We need the lengthwise beam of a cargo multicopter's centre frame, 400 a year. Datum is its middle: x along, y outward, z up.

Corner stubs, 25.5 wide, 45.5 high and 45 mm long, are bonded into both ends; their shoulders stand 400 mm apart. A vertical M5 screw enters each stub from above and below at x = ±178. Flat plates lie at z = ±25, each held by M4 screws at x = -70, 0 and 70.

Four hangers with M5 threads stand against the outer face, y = 15. Their screws lie at z = -13. Those at x = ±164 and ±192 run through the stubs from the inner face, y = -15. Those at x = ±101 and ±129 have no stub behind them; their heads are 8.5 mm across.

Worst bending is 443 N m about y, at the middle. It works outdoors.

The beam has to slip over the stubs, fill the 50 mm between the plates and carry 443 N m. A 30 × 50 mm box tube with 2 mm walls does all three: inside it is 26 × 46 mm, which leaves 0.5 mm for epoxy. I saw it to 400 mm from 6061-T6, drill it in a jig and anodise it.

At the middle, the 6 mm holes for rivet nuts cut top and bottom. About 3,400 mm³ of section modulus is left, so the stress is 443,000/3,400 = 130 MPa, roughly half of yield. Rivet nuts give the M4 screws a thread that a 2 mm wall can't.

The M5 holes are 5.5 mm. At x = ±101 and ±129 the inner wall has 10 mm holes instead, so that the screw head and key pass through and the head bears inside the outer wall. Tightening then can't crush the hollow tube.

The model, in FreeCAD:

```python
"""Side beam."""

import FreeCAD as App
import Part
from FreeCAD import Vector

CLEAR = {3: 3.4, 4: 4.5, 5: 5.5, 6: 6.6, 8: 8.2}
BEAM_W, BEAM_H, BEAM_WALL = 30, 50, 2
SIDE_END = 200
SIDE_SCREWS_X = (-70, 0, 70)
ACCESS_D = 10
RIVET_NUT = (6, 7, 8.5)
HANGERS_X = (-178, -115, 115, 178)
HANGER_SCREW_X = 14
HANGER_SCREW_Z = -13
Y = Vector(0, 1, 0)
Z = Vector(0, 0, 1)
BOTH = (1, -1)


def drill(shape, holes):
    for at, along, d, depth, sink in holes:
        shape = shape.cut(Part.makeCylinder(d / 2, depth, at, along))
        if sink:
            shape = shape.cut(Part.makeCone(sink / 2, d / 2, (sink - d) / 2, at, along))
    return shape


SIDE_SCREW_X = HANGERS_X[-1]
TENON_SCREWS_X, WALL_SCREWS_X = ([x + s * HANGER_SCREW_X for x in places for s in BOTH] for places in (HANGERS_X[::3], HANGERS_X[1:3]))


def down_through_beam(x, d):
    return (Vector(x, 0, BEAM_H / 2), Z * -1, d, BEAM_H, 0)


def across_beam(x, z):
    return (Vector(x, -BEAM_W / 2, z), Y, CLEAR[5], BEAM_W, 0)


def rivet_nut_seats(places):
    return [(Vector(x, 0, s * BEAM_H / 2), Z * -s, RIVET_NUT[0], BEAM_WALL, RIVET_NUT[1]) for x in places for s in BOTH]


SIDE_RIVET_SEATS = rivet_nut_seats(SIDE_SCREWS_X)
SIDE_BEAM_HOLES = [*(down_through_beam(s * SIDE_SCREW_X, CLEAR[5]) for s in BOTH), *SIDE_RIVET_SEATS,
                   *(across_beam(x, HANGER_SCREW_Z) for x in TENON_SCREWS_X + WALL_SCREWS_X),
                   *((Vector(x, -BEAM_W / 2, HANGER_SCREW_Z), Y, ACCESS_D, BEAM_WALL, 0) for x in WALL_SCREWS_X)]
end = SIDE_END
holes = SIDE_BEAM_HOLES
w = BEAM_W
h = BEAM_H
wall = BEAM_WALL

tube = Part.makeBox(2 * end, w, h, Vector(-end, -w / 2, -h / 2))
tube = tube.makeFillet(wall, [e for e in tube.Edges if e.BoundBox.XLength > end])
tube = tube.cut(Part.makeBox(2 * end, w - 2 * wall, h - 2 * wall, Vector(-end, -w / 2 + wall, -h / 2 + wall)))
tube = drill(tube, holes)

result = tube
Part.show(result)
```
